At the very front of a duct robot, a rotating brush is held on an M12 x 1.75 stud, and 60 end pieces a year are needed to tighten it there and to slide off duct walls and seams that the robot runs into. From the flat face of the brush's 48 mm clamp disc the stud stands out 24.5 mm, with a groove of 9.5 mm diameter and 5 mm width whose middle is 17 mm from the face. The brush reverses at 800 rpm, which must not loosen the piece, and crews take it off at the van with hand tools.

A ball has no edge to catch on a seam, and acetal slides on sheet metal without scratching it. At 60 a year it is turned from bar: the threaded half first, then the front half in jaws bored to the ball.

The ball is 40 mm across. A flat 17 mm behind its centre gives a 21 mm face that presses on the clamp disc, and puts the ball's widest place exactly over the stud's groove.

The M12 thread is 28 mm deep, so the 24.5 mm stud never reaches its end and the face always seats first. The tap's run-on still leaves nearly 4 mm of plastic at the tip, provided that the hole is finished with a flat-ended drill: the 118° point of a common one would go 3.1 mm deeper and leave only 0.7 mm.

Reversing would unscrew a ball held by friction alone. An M4 hole therefore runs in from the side at the widest place, and a set screw stands in the groove. It must be tightened onto the groove's floor to keep the ball from turning: the groove's sides alone stop the ball from coming off, but only after 0.5 mm, or 0.3 of a turn. The tightened screw holds by friction too, and its acetal thread slackens with time, so the crew retightens it before each job; whether it then lasts a job's reversals has yet to be tried. To change the brush, a crew backs that screw out two turns with a key, clear of the groove, and turns the ball off by hand.

The model, in build123d:

```python
"""Nose ball."""

from build123d import *

PITCH = {2: 0.4, 3: 0.5, 4: 0.7, 5: 0.8, 6: 1, 10: 1.5, 12: 1.75}
DISC_FACE = 261.5
NOSE_BALL_D, NOSE_BALL_FLAT, NOSE_BALL_THREAD = 40, 17, 28
BALL_LOCK = (-120, DISC_FACE + NOSE_BALL_FLAT)


def tapped(d, depth):
    """A blind tapped hole below z = 0, with the tap drill's run-on."""
    with BuildPart() as hole:
        Cylinder(d / 2, depth, align=DOWN)
        Cylinder((d - PITCH[d]) / 2, depth + 3 * PITCH[d], align=DOWN)
    return hole.part


def radial(angle, radius, z):
    """A place on a round piece whose z points outward."""
    return Rot(0, 0, angle) * Pos(radius, 0, z) * Rot(0, 90, 0)


FLIP = Rot(180, 0, 0)
DOWN = (Align.CENTER, Align.CENTER, Align.MAX)
BALL_SCREW = radial(BALL_LOCK[0], NOSE_BALL_D / 2, NOSE_BALL_FLAT)

with BuildPart() as ball:
    with Locations((0, 0, NOSE_BALL_FLAT)):
        Sphere(NOSE_BALL_D / 2)
    Box(NOSE_BALL_D, NOSE_BALL_D, NOSE_BALL_D, align=DOWN, mode=Mode.SUBTRACT)
    with Locations(FLIP):
        add(tapped(12, NOSE_BALL_THREAD), mode=Mode.SUBTRACT)
    with Locations(BALL_SCREW):
        Cylinder(4 / 2, NOSE_BALL_D, mode=Mode.SUBTRACT)

result = ball.part
```
